We need the seal under the small box that holds the emergency stop's wiring at the tail of an outdoor robot. The box is open at the bottom and stands on a flat 6 mm metal plate.

Take one corner of the box's outline as the datum. The outline is 157 x 51 mm with 10 mm corner radii, and the walls are only 3 mm thick on three sides. Four 2.9 mm screws come up through the plate into the box, each 8 mm in from both edges. They bite in 11 mm round pillars, which end level with the box's rim. With the screws tight, the box's rim stands 2 mm above the plate.

Rain and mud splash the joint from all sides. Nothing inside the box gets hot. Five a year.

The seal has to fill a 2 mm gap under thin walls and keep pressing as the box and plate move a little. Closed-cell foam does that and takes up hardly any water. A free thickness of 3 mm is squeezed by a third.

I make it a full sheet, 157 x 51 mm with 10 mm corners, not a ring. A ring as narrow as the 3 mm walls would be limp and could slip off them. The sheet cannot shift, because the four screws pass through it in 3.4 mm holes, 8 mm from the edges. It also seals round each screw.

The sheet is laser-cut, so five a year need no tool. Nothing solid stops the squeeze, so the screws must be tightened evenly to the 2 mm gap.

The part in FreeCAD (millimetres):

```python
"""Stop box gasket. The datum, a corner of the box's outline, is at x = -45, y = -303; the plate's face is z = 0."""

import FreeCAD as App
import Part
from FreeCAD import Vector

GASKET_T = 3
STOP_BOX_X = (-45, 112)
STOP_BOX_Y = (-303, -252)
STOP_BOX_SCREWS = [(x, y) for x in (STOP_BOX_X[0] + 8, STOP_BOX_X[1] - 8) for y in (STOP_BOX_Y[0] + 8, STOP_BOX_Y[1] - 8)]
TAPPING_CLEAR = 3.4
CORNER_R = 10


def span(pair):
    return pair[1] - pair[0]


plate = Part.makeBox(span(STOP_BOX_X), span(STOP_BOX_Y), GASKET_T, Vector(STOP_BOX_X[0], STOP_BOX_Y[0], 0))
upright = [e for e in plate.Edges if abs(e.CenterOfMass.z - GASKET_T / 2) < 1e-6]
plate = plate.makeFillet(CORNER_R, upright)

screws = [Part.makeCylinder(TAPPING_CLEAR / 2, GASKET_T + 2, Vector(x, y, -1)) for x, y in STOP_BOX_SCREWS]

result = plate.cut(screws)
Part.show(result)
```
